Pupils see this cover first: it closes the chest of a table-top humanoid robot over its battery, carries a heartbeat line as decoration, and comes off whenever the battery is changed. It mounts on the ends of two M2.5 posts, 33.5 mm either side of the midline and 18 mm in front of a flat torso plate; from the line through those posts, a battery holder is centred 26.5 mm lower, 92 mm wide at its feet and 40 high, and stands 13 mm off the plate. The arms swing from 61 mm off the midline outward, the neckline should dip in the middle, the only loads are hands and tumbles, and 500 are made a year.

The cover is a shield of 1 mm aluminium 5052-H32, laser-cut with one bend on each side. Its front is 86 mm wide and 73 high, narrowing to a point below, and a shallow V 43 mm wide and 8 deep forms the neckline.

The sides fold back by 72° rather than square. They spread to about 101 mm at the plate, which takes in the holder's 92 mm feet and leaves 10 mm to the arms. Their edges reach back 19 mm, just to the plate, so a cover held by two screws near its top is also steadied lower down. Behind the front, 5 mm stay free over the holder.

The heartbeat is a slot 1 mm wide, cut in the same laser pass, so it needs no print or label. There is also a small hole near the lower tip.

The model, in CadQuery:

```python
"""Chest cover. The outer face is z = 0, y the height over the floor. The pulse line is cut through."""

from math import atan2, cos, degrees, hypot, radians, sin
import cadquery as cq

T = 1
BEND_R = 1
SETBACK = T + BEND_R  # from the outer face of a square flange to where its bend starts
M2_HOLE = 2.4
M25_HOLE = 2.9
CHEST_GAP, CHEST_HALF, CHEST_TOP, CHEST_SIDE_Z, CHEST_TIP_Z, CHEST_FOLD = 18, 43, 296, 239.5, 223, 72
NECKLINE_HALF, NECKLINE_Z, CHEST_SCREWS, CHEST_HOLE_Z = 21.5, 288, (33.5, 288.5), 229.5
PULSE, PULSE_Z, PULSE_W = [(-30, 0), (-9, 0), (-4, -8), (4, 8), (9, 0), (29, 0)], 267, 1


def both_sides(half):
    """A whole outline from its right half, given from the bottom up."""
    return half + [(-x, y) for x, y in half[::-1] if x]


def mirrored(points):
    return [(s * x, y) for x, y in points for s in (-1, 1)]


def skirt(depth, fold):
    """The flat length of a flange, folded by that angle, whose edge ends depth behind the outer face."""
    return (depth - SETBACK + BEND_R * cos(radians(fold))) / sin(radians(fold))


def on_bend(radius, angle):
    """The point (x, z) of the right bend at that radius and angle from its start."""
    return CHEST_HALF + radius * sin(radians(angle)), SETBACK - radius * cos(radians(angle))


half = [(0, CHEST_TIP_Z), (CHEST_HALF, CHEST_SIDE_Z), (CHEST_HALF, CHEST_TOP), (NECKLINE_HALF, CHEST_TOP), (0, NECKLINE_Z)]
height, length = CHEST_TOP - CHEST_SIDE_Z, skirt(CHEST_GAP + T, CHEST_FOLD)

# front, with the tip and the neckline rounded
chest = (
    cq.Workplane("XY")
    .polyline(both_sides(half))
    .close()
    .extrude(T)
    .edges("|Z")
    .edges(cq.selectors.BoxSelector((-NECKLINE_HALF - 1, CHEST_TIP_Z - 1, -1), (NECKLINE_HALF + 1, CHEST_TOP + 1, T + 1)))
    .fillet(4)
    .copyWorkplane(cq.Workplane("XY"))
    .pushPoints(mirrored([CHEST_SCREWS]))
    .circle(M25_HOLE / 2)
    .cutBlind(T)
    .copyWorkplane(cq.Workplane("XY"))
    .pushPoints([(0, CHEST_HOLE_Z)])
    .circle(M2_HOLE / 2)
    .cutBlind(T)
)

# pulse line
line = [(-x, PULSE_Z + z) for x, z in PULSE]
for (ax, ay), (bx, by) in zip(line, line[1:]):
    slot = (
        cq.Workplane("XY", origin=((ax + bx) / 2, (ay + by) / 2, 0))
        .slot2D(hypot(bx - ax, by - ay) + PULSE_W, PULSE_W, degrees(atan2(by - ay, bx - ax)))
        .extrude(T)
    )
    chest = chest.cut(slot)

# side flanges
bend = (
    cq.Workplane("XZ", origin=(0, CHEST_TOP, 0))
    .moveTo(*on_bend(SETBACK, 0))
    .threePointArc(on_bend(SETBACK, CHEST_FOLD / 2), on_bend(SETBACK, CHEST_FOLD))
    .lineTo(*on_bend(BEND_R, CHEST_FOLD))
    .threePointArc(on_bend(BEND_R, CHEST_FOLD / 2), on_bend(BEND_R, 0))
    .close()
    .extrude(height)
)
x, z = on_bend(SETBACK, CHEST_FOLD)
beyond = cq.Plane(
    origin=(x, CHEST_SIDE_Z + height / 2, z),
    xDir=(0, -1, 0),
    normal=(-sin(radians(CHEST_FOLD)), 0, cos(radians(CHEST_FOLD))),
)
flange = (
    cq.Workplane(beyond)
    .polyline([(-height / 2, 0), (height / 2, 0), (height / 2 - 3, length), (-height / 2, length)])
    .close()
    .extrude(T)
)
side = bend.union(flange)

result = chest.union(side).union(side.mirror("YZ"))
```
